A 26 kg battery is lowered by hand onto a drone's deck, and four pins have to centre it before its plug recess comes down over the socket. The datum is the top of the deck plate, which is 3 thick with a 6.2 hole for each pin; an M6 lock nut, 7 high, fits beneath.

The battery's pockets have a 10.5 bore, 32 deep, and run on more narrowly to 47. Its recess reaches the socket when the battery is still 21 above the plate. At height 16 a 6.5 hole in the battery's wall faces each pin, for an M5 screw that keeps the battery down. In a 2 g knock each pin takes 128 N sideways there. It is used outdoors, and 200 are needed a year.

Height does the work here. The pin stands 46 above the plate and is a full 10 mm thick up to 30, so the battery is centred 9 before its recess reaches the socket. Above that it tapers over 16 to a 3 mm tip, which finds the pocket while the battery is still well off.

It is turned from ground 303 stainless bar, which slides well and doesn't rust. In the 10.5 bore it has 0.25 a side.

Below the plate's top an M6 tail, 13 long, passes the plate and fills the nut. The knock gives 128 N x 16 mm = 2 N m. On the thread's core alone that would be about 190 MPa, so the 10 mm shoulder is drawn down hard on the plate and takes most of it. An M5 thread crosses the pin at height 16.

The model, in FreeCAD:

```python
"""Guide pin."""

import FreeCAD as App
import Part
from FreeCAD import Vector

GUIDE_PIN = (10, 46)
GUIDE_POINT = (3, 16)
GUIDE_TAIL = 13
PIN_SCREW_Z = 16
X = Vector(1, 0, 0)


def turned(*corners):
    """Revolves (radius, z) corners about z."""
    points = [Vector(r, 0, z) for r, z in corners]
    face = Part.Face(Part.makePolygon(points + points[:1]))
    return face.revolve(Vector(0, 0, 0), Vector(0, 0, 1), 360)


def guide_pin_profile():
    """From the point to the tail's end; z = 0 is the upper plate's top."""
    (d, h), (tip, taper) = GUIDE_PIN, GUIDE_POINT
    return [(tip / 2, h), (d / 2, h - taper), (d / 2, 0), (3, 0), (3, 0.6 - GUIDE_TAIL), (2.4, -GUIDE_TAIL)]


def make_guide_pin():
    """Four of them, in pockets under the top battery, centre it 9 before it reaches its socket."""
    pin = turned((0, GUIDE_PIN[1]), *guide_pin_profile(), (0, -GUIDE_TAIL))
    d = GUIDE_PIN[0]
    hole = Part.makeCylinder(5 / 2, d + 2, Vector(-d / 2 - 1, 0, PIN_SCREW_Z), X)
    return pin.cut(hole)


result = make_guide_pin()
Part.show(result)
```
